The lead battery in our low vehicle gives off hydrogen, which gathers under the roof. Your piece takes it down and out through the floor.

Datum is the top face of the floor plate, on the outlet's axis. The floor is thick stainless plate with a 44.5 mm hole there. On top of your piece comes a stainless flange, 56 square and 4.8 thick with a 44.5 bore, and on that a fan 50 square and 15 high. The roof's underside is 283 up, and the fan needs at least 12 free above it to breathe. It moves about 15 m³/h. Up to a height of 200, stay within 32 of the axis, because a shaft turns alongside. The area gets damp. We need 40 a year.

The fan's breathing gap sets the length. With 248 mm of pipe, 283 − 248 − 4.8 − 15 leaves 15 mm over the fan. The open area round its edge, 4 × 50 × 15 = 3,000 mm², is then about twice the bore's 1,550.

Stock round tube of 50.8 × 3.175 has a bore of 44.45, so it meets the holes in floor and flange without a step. At 15 m³/h the gas moves at 2.7 m/s. The outside radius of 25.4 stays clear of the shaft, and the 56 mm flange stands out 2.6 beyond it for a weld.

It is 304, like both neighbours, so it can be welded to them and does not rust. Sawing it square to length is the only work; it needs no holes or bends.

CAD program (build123d, mm):

```python
"""Vent pipe."""

from build123d import *

ON_BASE = (Align.CENTER, Align.CENTER, Align.MIN)
VENT_D = 50.8
VENT_WALL = 3.175
VENT_L = 248
VENT_BORE = VENT_D - 2 * VENT_WALL


def rod(d, z0, z1, spots=((0, 0),), mode=Mode.ADD):
    with Locations(*[(x, y, z0) for x, y in spots]):
        Cylinder(d / 2, z1 - z0, align=ON_BASE, mode=mode)


def bore(d, z0, z1, spots=((0, 0),)):
    rod(d, z0, z1, spots, Mode.SUBTRACT)


with BuildPart() as pipe:
    rod(VENT_D, 0, VENT_L)
    bore(VENT_BORE, 0, VENT_L)

result = pipe.part
```
